- Pushes eight disposable tips off a pipette's cones.
- Datum: the cones' lower ends, y = 0. Cones at 9 mm pitch, 4.75 mm at the end and 0.07 mm wider per mm up to y 10; above y 10.6 they are barrels 7.3 mm across.
- Tip collars: 6.7 mm outside, top edge at y 7. The cones are sprung, and rise 0.7 mm with the tips while these are pressed on.
- Each tip needs about 8.5 N to break loose and is free after 0.6 mm. Loosened tips still drag with 5 N in all.
- The push available at the bar is 25 N, over 6 mm of downward travel.
- It hangs in a two-part case that closes round it: opening 76.2 x 10.8 mm at y 12.8, its ends bowed out by 1 mm like the case's sides. Ribs inside can hold a rim between y 15.8 and 17.4, within 28 mm of the middle.
- Autoclaved at 121 °C and wiped with ethanol.
- 10,000 a year.

Eight tips at once would take 68 N, and even four take 34 N. Two take 17 N, or 22 N with the drag of those already loose, so the tips have to go in pairs.

The bar's underside stands at y 7.8, 0.8 mm above the tips, so that they stay clear of it when the cones give by 0.7 mm. The middle pair is met there; the other seats are sunk by 0.4, 0.8 and 1.2 mm towards the ends. The last pair is touched after 2 mm and still gets 4 mm of push. The sunk seats are 7.3 mm wide for the collars, and the holes 6 mm, which clears the cones but not the collars.

The shape is a trough, 9.5 mm high with 1.3 mm walls and a 2 mm floor. The walls stiffen it over its 76 mm and pass the barrels with about 0.3 mm a side. A rim along the top, 56 mm long and 1.4 mm thick, hangs in the case's ribs without screws. Everything pulls along the cones, so a simple mould makes it, in polypropylene for the steam.

The part in CadQuery (millimetres):

```python
"""Ejector bar. Its seats step back from the middle, so that the tips leave two at a time.

Here y is 0 at the foot of the pipette's handle; the cones' lower ends, the brief's datum, lie at y = -92.8.
"""

import cadquery as cq

DRAFT = 0.6
CHANNELS, PITCH = 8, 9  # pitch 9 of a 96-well plate
CHANNEL_X = [PITCH * (i - (CHANNELS - 1) / 2) for i in range(CHANNELS)]
COLLAR_D = 6.7
BAR_Y, BAR_HALF, BAR_DEPTH, BAR_ARCH, BAR_WALL, BAR_HOLE_D, BAR_RIM = -85, 38, 5.3, 1, 1.3, 6, (-76.9, -75.5)
BAR_FLOOR, BAR_STEP = 2, 0.4


def across(y):
    """The plane square to the pipette's axis at y, facing the tips."""
    return cq.Workplane("XZ", origin=(0, y, 0))


def bar_section(inset=0):
    """The ejector bar seen from the tips; its ends are arched like the case's sides."""
    half, depth = BAR_HALF - inset, BAR_DEPTH - inset
    corner = half - BAR_ARCH
    return (
        cq.Sketch()
        .segment((-corner, -depth), (corner, -depth))
        .arc((corner, -depth), (half, 0), (corner, depth))
        .segment((corner, depth), (-corner, depth))
        .arc((-corner, depth), (-half, 0), (-corner, -depth))
        .assemble()
        .vertices()
        .fillet(1.2 - inset / 2)
    )


part = (
    across(BAR_RIM[1])
    .placeSketch(bar_section())
    .extrude(BAR_RIM[1] - BAR_Y, taper=DRAFT)
    .faces("<Y")
    .edges()
    .fillet(0.8)
)
rim = across(BAR_RIM[1]).rect(56, 2 * BAR_DEPTH + 2.6).extrude(BAR_RIM[1] - BAR_RIM[0])
cavity = (
    across(BAR_RIM[1])
    .placeSketch(bar_section(BAR_WALL))
    .extrude(BAR_RIM[1] - BAR_Y - BAR_FLOOR, taper=DRAFT)
)
part = part.union(rim).cut(cavity)

for x in CHANNEL_X:
    seat_y = BAR_Y + BAR_STEP * (abs(x) // PITCH)
    hole = across(BAR_RIM[0]).center(x, 0).circle(BAR_HOLE_D / 2).extrude(BAR_RIM[0] - BAR_Y)
    seat = across(seat_y).center(x, 0).circle((COLLAR_D + 0.6) / 2).extrude(seat_y - BAR_Y + 1)
    part = part.cut(hole).cut(seat)

result = part
```
